This wheel lets a metronome's clockwork advance one step at each half swing, and its blow makes the click.

- It sits on a steel hexagon, 2.5 mm across flats, against a shoulder. The teeth's middle plane is 2.5 mm from the shoulder; the next wheel's hub starts at 7.75 mm.
- 48 beats a turn.
- The pendulum's shaft crosses above, 19.6 mm from the wheel's axis, and the teeth's tips pass 1.6 mm below its middle. It carries two half discs of 2.4 mm radius, 1.05 mm thick, whose locking flats are 2.35 mm apart.
- A tooth must slip off a disc's inner edge, 0.1 mm from the shaft's middle, when the pendulum is 14 degrees past upright.
- Force at a tip: 0.2 N running, 2.3 N when the key is forced.
- The rim must run true: 0.02 mm of sideways wobble is already audible.
- Light oil at the pivots only; 50,000 a year.

Two discs take turns, so 48 beats need 24 teeth. Their tips lie on an 18 mm radius, where half a pitch is the 2.35 mm between the flats.

The release angle fixes the teeth's thickness: 0.5 cos 14° − 1.6 sin 14° = 0.1 mm, so they are 1 mm thick. They are 1.5 mm high. The discs dip 0.8 mm among them and keep 0.7 mm from the root. Each tooth leans forward 14 degrees, so that only its tip rubs on a flat.

Acetal slides on steel without oil and is moulded in one shot. At 2.3 N a tooth 0.9 mm wide sees 2.3 × 1.5 / (1 × 0.9²/6) = 26 MPa, which it stands.

For a true rim, the web is thickened to 1.6 mm and the hub fills the whole 7.75 mm to the next wheel. Its bore is 0.02 mm tight on the hexagon. Wobble remains the risk, to be measured on the first mouldings.

The model, in FreeCAD:

```python
"""Escape wheel. z = 0 is the teeth's middle plane; the shoulder is at z = -2.5, the next wheel at z = 5.25.
Seen from the next wheel, it turns anticlockwise."""

import math

import FreeCAD as App
import Part
from FreeCAD import Vector

ESCAPE_TEETH = 24
ESCAPE_R = 18
ESCAPE_ROOT = 16.5
ESCAPE_T = 1
TOOTH_W, TOOTH_LEAN = 0.9, 14  # the teeth lean forward by so many degrees, so that only their tips rub
ESCAPE_AF = 2.5
BEAT = 180 / ESCAPE_TEETH
BOSS_D = 6
STEP = 2.5
X_FINGER = 9
WEB = 1.6


def hexagon(across_flats, z):
    r = across_flats / 2 / math.cos(math.radians(30))
    points = [
        Vector(r * math.cos(math.radians(60 * i)), r * math.sin(math.radians(60 * i)), z)
        for i in range(6)
    ]
    return Part.Face(Part.makePolygon(points + points[:1]))


X_COUNT = X_FINGER - 1.5 * STEP
WHEEL_AF = ESCAPE_AF - 0.02

root = ESCAPE_ROOT - 0.2
lean = (ESCAPE_R - root) * math.tan(math.radians(TOOTH_LEAN))

tooth = Part.Face(Part.makePolygon([
    Vector(root, -lean - TOOTH_W, -ESCAPE_T / 2),
    Vector(ESCAPE_R - 0.05, -TOOTH_W, -ESCAPE_T / 2),
    Vector(ESCAPE_R, 0, -ESCAPE_T / 2),
    Vector(root, -lean, -ESCAPE_T / 2),
    Vector(root, -lean - TOOTH_W, -ESCAPE_T / 2),
])).extrude(Vector(0, 0, ESCAPE_T))
teeth = [
    tooth.rotated(Vector(0, 0, 0), Vector(0, 0, 1), 90 - BEAT / 2 + i * 360 / ESCAPE_TEETH)
    for i in range(ESCAPE_TEETH)
]
boss = [
    Part.makeCone(BOSS_D / 2, BOSS_D / 2 + 0.1, STEP, Vector(0, 0, -STEP)),
    Part.makeCone(BOSS_D / 2 + 0.1, BOSS_D / 2, X_COUNT),
]

wheel = Part.makeCylinder(ESCAPE_ROOT, ESCAPE_T, Vector(0, 0, -ESCAPE_T / 2))
web = Part.makeCylinder(ESCAPE_ROOT - 1, WEB, Vector(0, 0, -WEB / 2))
wheel = wheel.multiFuse(teeth + [web] + boss)
wheel = wheel.cut(hexagon(WHEEL_AF, -X_COUNT).extrude(Vector(0, 0, 2 * X_COUNT)))

result = wheel.removeSplitter()
Part.show(result)
```
